Three control cables on a ride-on transplanter end near a painted steel frame. Each needs a small anchor there that holds the end of the sheath while the wire moves.
- The sheath ends in a screwed adjuster: M8 thread, 12 mm long, with a 13 mm lock nut that bears on the anchor.
- The cable's axis starts 12 mm above the mounting face and leads away from it at 0, 9 or 13 degrees.
- The mounting faces are steel: plates of 6 and 8 mm and a tube with a 2.5 mm wall. All are painted after the anchor is on.
- The sheath pushes or pulls with up to 200 N along the cable.
- Mud, rain and vibration.
- 900 a year.

The anchor is a thread held 12 mm above a steel face, so a flat tab is enough: S235 plate, laser cut, tapped M8 and welded on edge to the frame, square to its cable, before painting.

The plate is 8 mm thick, which gives the adjuster a full diameter of thread without a nut behind it. The tab is 18 mm wide and 21 mm high with the hole at 12 mm, so 5 mm of steel stays at both sides and above. The nut's corners reach 7.5 mm from the axis and clear the mounting face by at least 4.5 mm.

At the foot, 200 N x 12 mm = 2.4 N m bends a section of 18 x 8 mm with 13 MPa. Strength therefore doesn't set the size; the thread does. The two upper corners are rounded by 5 mm, so that they don't catch hands or cables.

The part in CadQuery (millimetres):

```python
"""Short cable lug."""

import cadquery as cq

LUG_T = 8
LUG_HEIGHTS = (30, 75, 171, 12, 50)


def cable_lug(height, heel=9, toe=9):
    """Its foot is the x axis; a cable's adjuster screws into it."""
    return (
        cq.Workplane("XY")
        .polyline([(-heel, 0), (toe, 0), (toe, height + 9), (-9, height + 9)])
        .close()
        .extrude(LUG_T)
        .edges("|Z and >Y")
        .fillet(5)
        .faces(">Z")
        .workplane(origin=(0, height, 0))
        .hole(8)
    )


result = cable_lug(LUG_HEIGHTS[3])
```
